- Job: guide the sliding shank of a gripper's wedge, and keep the cylinder's air out of the greased guide space above.
- Shank: ground steel, 15.93 mm, travel 12 mm. It enters from above.
- Seat: a 24 mm hole through a 7 mm aluminium partition. Heights count from the partition's underside, which is the cylinder's roof.
- Below: the piston comes up to the roof, with a dish 28 mm across and 1.7 mm deep in its top.
- Above: the wedge comes down to 7.5 mm, but is hollow up to 11.5 mm out to a radius of 16 mm. A 2 mm radius round the shank's root fills the hollow's inner corner from 9.5 mm up.
- Pressure from below, up to 8 bar.
- Side load: about 2,500 N at 8 bar when one jaw takes the whole pull, with the shank at the top of its travel.
- Quantity: 400 a year.

Bearing and seal share one short bush, so both must run true to the seat. I turn seat, bore and seal groove in one chucking from phosphor bronze, which runs well on a ground steel shank.

The bush is pressed in from below with 0.04 mm of interference, and with anaerobic sealant on its seat, since a dry press fit can let air past. Its flange, 27 mm across and 1.5 mm thick, fits in the piston's dish, and the air pushes it against the roof, so pressure can't drive the bush out. The whole is 12 mm long and ends 10.5 mm above the roof, inside the wedge's hollow.

The groove for a 15.5 x 2 O-ring sits near the flange, next to the pressure. That leaves 7.6 mm of bearing, so 2,500 N gives 2,500 / (16 × 7.6) = 21 MPa. This rare load is one to test.

The bore is 16 mm; pressing in takes about 0.02 mm of the 0.07 mm of play. A long chamfer at the top leads the shank in.

CAD program (CadQuery, mm):

```python
"""Shank bush. Guides the wedge and holds the shank's seal; the air presses its flange onto the cylinder's roof.
z = 0 is the flange's lower face, 1.5 mm below that roof."""

import cadquery as cq

LEAD_IN = 0.3
ROD_D = 16
BUSH_D, BUSH_L, BUSH_PRESS, BUSH_FLANGE_D, BUSH_FLANGE_T = 24, 12, 0.04, 27, 1.5
BUSH_LEAD = (0.9, 1.5)  # leads the shank in, and clears the radius at its root
ROD_GLAND_D = 19.3
ROD_GLAND = (1, 3.6)

bore, seat = ROD_D / 2, (BUSH_D + BUSH_PRESS) / 2
bush = (
    cq.Workplane("XZ")
    .polyline([
        (bore + LEAD_IN, 0),
        (BUSH_FLANGE_D / 2, 0),
        (BUSH_FLANGE_D / 2, BUSH_FLANGE_T),
        (seat, BUSH_FLANGE_T),
        (seat, BUSH_L - BUSH_LEAD[1]),
        (seat - LEAD_IN, BUSH_L),
        (bore + BUSH_LEAD[0], BUSH_L),
        (bore, BUSH_L - BUSH_LEAD[1]),
        (bore, ROD_GLAND[1]),
        (ROD_GLAND_D / 2, ROD_GLAND[1]),
        (ROD_GLAND_D / 2, ROD_GLAND[0]),
        (bore, ROD_GLAND[0]),
        (bore, LEAD_IN),
    ])
    .close()
    .revolve(360, (0, 0), (0, 1))
)

result = bush
```
